Close the top of a pluggable network module's cast trough, hold its circuit board down and carry heat away from a 0.6 W chip. Measured from the module's rear end and from the tail's underside, the opening runs from 1.2 to 46.0 mm, 13.55 wide, with its top at 8.5; at the rear a bridge over a bay 11.9 wide can hold a hook, its underside at 6.25 in front and falling 24 degrees to the rear, the roof falls 24 degrees towards it from about 5, and each side wall has a notch centred at 38.4, 6.4 wide at height 5.2 and 8.6 wide at 7.5; below 5.2 the wall stays open for a side spring finger that reaches up to 5.1. The board's top lies at 3.25 on side ledges that start 5.0 from the middle, an M1.6 screw comes up through it at 32.3 and reaches 6.2, a 6.5 square thermal pad needs a flat at 24.0 and height 5.85, two spring fingers 1.8 wide rise through the top near 38.5, 2.3 either side of the middle, and a label 23.6 x 10.2 x 0.1 must lie below the surface; 200,000 a year.

One screw has to hold everything, so the rear end hooks in: a tongue reaches 0.7 under the bridge, and the screw pulls the rest down. Ears 0.9 thick fill the wall notches with 0.1 of play and locate the lid lengthwise.

Zinc die casting, nickel plated, makes the plate, ears, boss and posts in one shot and conducts the chip's heat. The plate is 1.0 thick.

The boss, 3.2 across, lands on the board around the screw and gives it 2.95 of thread. Two small posts at 14.6 press the board's edges directly over the ledges, so they don't bend it. A pedestal with steep flanks comes down to the thermal pad.

The fingers get slots of 6.4 x 2.1. The label gets a recess of 24 x 10.8 x 0.3, which keeps its face 0.2 below the surface and leaves 0.7 of metal. Boss, posts and pedestal are all drafted towards the mould's opening.

The model, in CadQuery:

```python
"""Lid. x runs from the module's rear end; the tail's underside is at z = 2.6."""

from math import radians, tan
import cadquery as cq

WIDTH = 13.55
TAIL_H = 8.5
BAY_W = 11.9
CARD_RISE = 2.25
CARD_T = 1.0
TOP_FINGER_Y = 2.3
HALF = WIDTH / 2
CORNER_R = 0.2
ROOT_R = 0.4
PLAY = 0.05
UNDER = 2.6
TOP = UNDER + TAIL_H
BRIDGE_L, BRIDGE_TOP, BRIDGE_T = 1.2, 9.5, 0.65
SEAM = 46.0
WINDOW_X = 38.4
WINDOW_L = 6.4
LEDGE_Y = 5.0
LEDGE = UNDER + CARD_RISE
BOARD_TOP = LEDGE + CARD_T
LID_T, LID_R, KNEE, KNEE_R, SLOPE, HEEL_R = 1.0, 0.2, 5.1, 2, 24, 0.5
EAR_BOTTOM, EAR_FLARE, EAR_T = 7.8, 1.1, 0.9
SLOT_X, SLOT_L, SLOT_W = 38.5, 6.4, 2.1
RECESS_X, RECESS = 18.2, (24, 10.8, 0.3)
TONGUE_L, TONGUE_Z = 0.7, 8.05
SCREW_X = 32.3
BOSS_D = 3.2
POST_X, LID_POST = 14.6, (1.6, 0.6)  # posts that hold the board on its ledges
LID_UNDER = TOP - LID_T
RISE = tan(radians(SLOPE))
PHY_X, PHY = 24.0, (7, 7, 0.9)
PAD, PAD_R, PAD_SQUEEZE = (6.5, 6.5, 2), 0.5, 0.3
PAD_Z = BOARD_TOP + PHY[2] - PAD_SQUEEZE
THREAD = 1.6
TAP_DRILL = 1.25
TAP_DEPTH = 3.5
DRILL_DEPTH = 4.05

# side view of the lid, with its ears
rear, front = BRIDGE_L + 2 * PLAY, SEAM - 2 * PLAY
knee = KNEE + LID_T * tan(radians(SLOPE / 2))
low = WINDOW_L / 2 - 2 * PLAY
high = low + EAR_FLARE
lid = (
    cq.Workplane("XZ", origin=(0, HALF, 0))
    .polyline([
        (rear, LID_UNDER - (knee - rear) * RISE),
        (knee, LID_UNDER),
        (WINDOW_X - high, LID_UNDER),
        (WINDOW_X - low, EAR_BOTTOM),
        (WINDOW_X + low, EAR_BOTTOM),
        (WINDOW_X + high, LID_UNDER),
        (front, LID_UNDER),
        (front, TOP),
        (KNEE, TOP),
        (rear, TOP - (KNEE - rear) * RISE),
    ])
    .close()
    .extrude(WIDTH)
)
lid = lid.edges("|Y").edges("<X").edges("<Z").fillet(HEEL_R)
lid = lid.edges("|Y").edges("<Z").fillet(ROOT_R)
lid = lid.edges("|Y").edges(">Z").edges("<X").fillet(KNEE_R)
lid = lid.faces("<Y or >Y").edges().fillet(LID_R)

# only the two ears stay
lid = lid.cut(
    cq.Workplane("XY", origin=((SCREW_X + SEAM) / 2, 0, EAR_BOTTOM))
    .box(SEAM - SCREW_X, WIDTH - 2 * EAR_T, LID_UNDER - EAR_BOTTOM, centered=(True, True, False))
)

# tongue under the bridge
tip, hook, root = BRIDGE_L - TONGUE_L, BRIDGE_TOP - BRIDGE_T - PLAY, BRIDGE_L + 2 * TONGUE_L
tongue_half = BAY_W / 2 - 2 * PLAY
lid = lid.union(
    cq.Workplane("XZ", origin=(0, tongue_half, 0))
    .polyline([
        (tip, TONGUE_Z),
        (root - 0.5, TONGUE_Z),
        (root, hook + 2 * TONGUE_L * RISE),
        (tip, hook - TONGUE_L * RISE),
    ])
    .close()
    .extrude(2 * tongue_half)
)

# recess and finger slots in the top
lid = lid.cut(
    cq.Workplane("XY", origin=(RECESS_X, 0, TOP))
    .rect(RECESS[0], RECESS[1])
    .extrude(-RECESS[2])
    .edges("|Z")
    .fillet(CORNER_R)
)
for y in (TOP_FINGER_Y, -TOP_FINGER_Y):
    lid = lid.cut(
        cq.Workplane("XY", origin=(SLOT_X, y, TOP))
        .rect(SLOT_L, SLOT_W)
        .extrude(-LID_T)
        .edges("|Z")
        .fillet(CORNER_R)
    )

# screw boss and posts
boss_h = LID_UNDER - BOARD_TOP
lid = lid.union(
    cq.Workplane("XY", origin=(SCREW_X, 0, BOARD_TOP))
    .circle(BOSS_D / 2)
    .extrude(boss_h, taper=-1.5)
)
post_grow = 2 * boss_h * tan(radians(1.5))
for side in (-1, 1):
    lid = lid.union(
        cq.Workplane("XY", origin=(POST_X, side * (LEDGE_Y + LID_POST[1] / 2 + PLAY), BOARD_TOP))
        .rect(*LID_POST)
        .workplane(offset=boss_h)
        .rect(LID_POST[0] + post_grow, LID_POST[1] + post_grow)
        .loft()
    )

# pedestal over the PHY
pad_top = PAD_Z + PAD[2]
pedestal_h = LID_UNDER - pad_top
pad_grow = pedestal_h * tan(radians(10))
pad_face = cq.Sketch().rect(PAD[0], PAD[1]).vertices().fillet(PAD_R)
pad_root = (
    cq.Sketch()
    .rect(PAD[0] + 2 * pad_grow, PAD[1] + 2 * pad_grow)
    .vertices()
    .fillet(PAD_R + pad_grow)
)
lid = lid.union(
    cq.Workplane("XY", origin=(PHY_X, 0, pad_top))
    .placeSketch(pad_face, pad_root.moved(cq.Location(cq.Vector(0, 0, pedestal_h))))
    .loft()
)

# roots of the pedestal and the boss
lid = lid.edges(
    cq.selectors.BoxSelector(
        (PHY_X - PAD[0], -LEDGE_Y, LID_UNDER - PLAY),
        (SCREW_X + BOSS_D / 2, LEDGE_Y, LID_UNDER + PLAY),
    )
).fillet(ROOT_R)

# tapped hole in the boss
screw = cq.Workplane("XY", origin=(SCREW_X, 0, BOARD_TOP))
lid = lid.cut(screw.circle(THREAD / 2).extrude(TAP_DEPTH))
lid = lid.cut(
    cq.Workplane("XY", origin=(SCREW_X, 0, BOARD_TOP))
    .circle(TAP_DRILL / 2)
    .extrude(DRILL_DEPTH)
)

result = lid
```
